Please design the long side member for the base of a palletizing robot cell; we need 800 a year. Measure y back from the cabinet's front face and z up from the floor.

Two fork tubes, 200 wide and 80 high outside, with 4 mm walls and an outside corner radius of 8, pass through it at y = 490 and 930, with their middles at z = 70. A 6 mm steel deck, 610 wide, is welded along its top at z = 154. End plates close the frame, with outer faces at y = -337 and 1,367. Outside, a pallet stop needs M8 threads at y = -318 and -172, z = 52 and 122. Guide arms need them at y = -110, 290, 690 and 1,120, z = 76 and 98.

The loaded cell weighs 500 kg, with its mass centre near y = 490, and with the arm out sideways one member carries three quarters of it. The cell hangs on the forks or stands on feet at y = -416 and 1,446. Stay 15 mm off the floor.

The member is a flat plate with two windows and some threads, so I laser-cut it from 8 mm S235 and tap it in a jig. Eight millimetres gives an M8 screw one diameter of thread, so no nuts are needed inside the frame.

The plate runs from z = 20 to 154. Each window has 0.6 mm of play in width and height round the largest tube that may come. All the play in height is below the tube, so on the forks the plate rests on the tube and not on its weld.

The weak place is the strip under the front window, 8.6 mm high. Standing on its feet, the loaded side bends with 3,680 N × 0.906 × 0.956 / 1.862 = 1,710 Nm. With the deck as the upper chord, 128 mm away, the strip pulls 13.4 kN on 69 mm², about 195 MPa. That is under the 235 of yield, before the welded tube helps.

Cold-formed tube to EN 10219 may be 1.6 mm over in width and 0.8 mm over in height, with outside corners as sharp as 6.4, and wouldn't enter a window made 0.6 mm over the true size. So each window is 202.2 wide and 81.4 high, with corners of 6 and its upper edge at z = 110. Round the smallest tube, set in the middle, that leaves gaps of 1.9 mm at the sides and 2.2 mm below, and the weld's leg must be larger by the gap. The tube's sides may also bulge, so before cutting, try each batch of tube in a sample window, and set aside any that sticks.

The part in CadQuery (millimetres):

```python
"""Frame side."""

import cadquery as cq

DECK_Z = 160
DECK_T = 6
DECK_Y = (-345, 1375)
FRAME_Z = 20
FRAME_INSET = 8
SIDE_T = 8
FRAME_TOP = DECK_Z - DECK_T
FRAME_Y = (DECK_Y[0] + FRAME_INSET, DECK_Y[1] - FRAME_INSET)
FORK_YS = (490, 930)
FORK_W = 200
FORK_H = 80
FORK_Z = 70
WINDOW_W = FORK_W + 1.6 + 0.6  # the widest tube that its standard allows, and play
WINDOW_H = FORK_H + 0.8 + 0.6  # the same in height
WINDOW_CORNER = 6  # the tube's may be as sharp as 6.4
LOCATOR_Y = -245
LOCATOR_SCREWS = (146, 70)
GUIDE_ARM_YS = (-110, 290, 690, 1120)
GUIDE_ARM_SCREW_ZS = (76, 98)
SCREW = 8  # the tapped holes are as wide as their thread


def both(size, middle=0):
    """Two places, size apart."""
    return middle - size / 2, middle + size / 2


def locator_screws():
    return [(y, z) for y in both(LOCATOR_SCREWS[0], LOCATOR_Y) for z in both(LOCATOR_SCREWS[1], (FRAME_Z + FRAME_TOP) / 2)]


def guide_screws():
    return [(y, z) for y in GUIDE_ARM_YS for z in GUIDE_ARM_SCREW_ZS]


def make_frame_side():
    side = (
        cq.Workplane("YZ")
        .moveTo(sum(FRAME_Y) / 2, (FRAME_Z + FRAME_TOP) / 2)
        .rect(FRAME_Y[1] - FRAME_Y[0], FRAME_TOP - FRAME_Z)
        .extrude(SIDE_T / 2, both=True)
    )
    top = FORK_Z + FORK_H / 2  # the plate rests on the tube here
    windows = (
        cq.Workplane("YZ")
        .pushPoints([(y, top - WINDOW_H / 2) for y in FORK_YS])
        .rect(WINDOW_W, WINDOW_H)
        .extrude(SIDE_T, both=True)
        .edges("|X")
        .fillet(WINDOW_CORNER)
    )
    holes = (
        cq.Workplane("YZ")
        .pushPoints(locator_screws() + guide_screws())
        .circle(SCREW / 2)
        .extrude(SIDE_T, both=True)
    )
    return side.cut(windows).cut(holes)


result = make_frame_side()
```
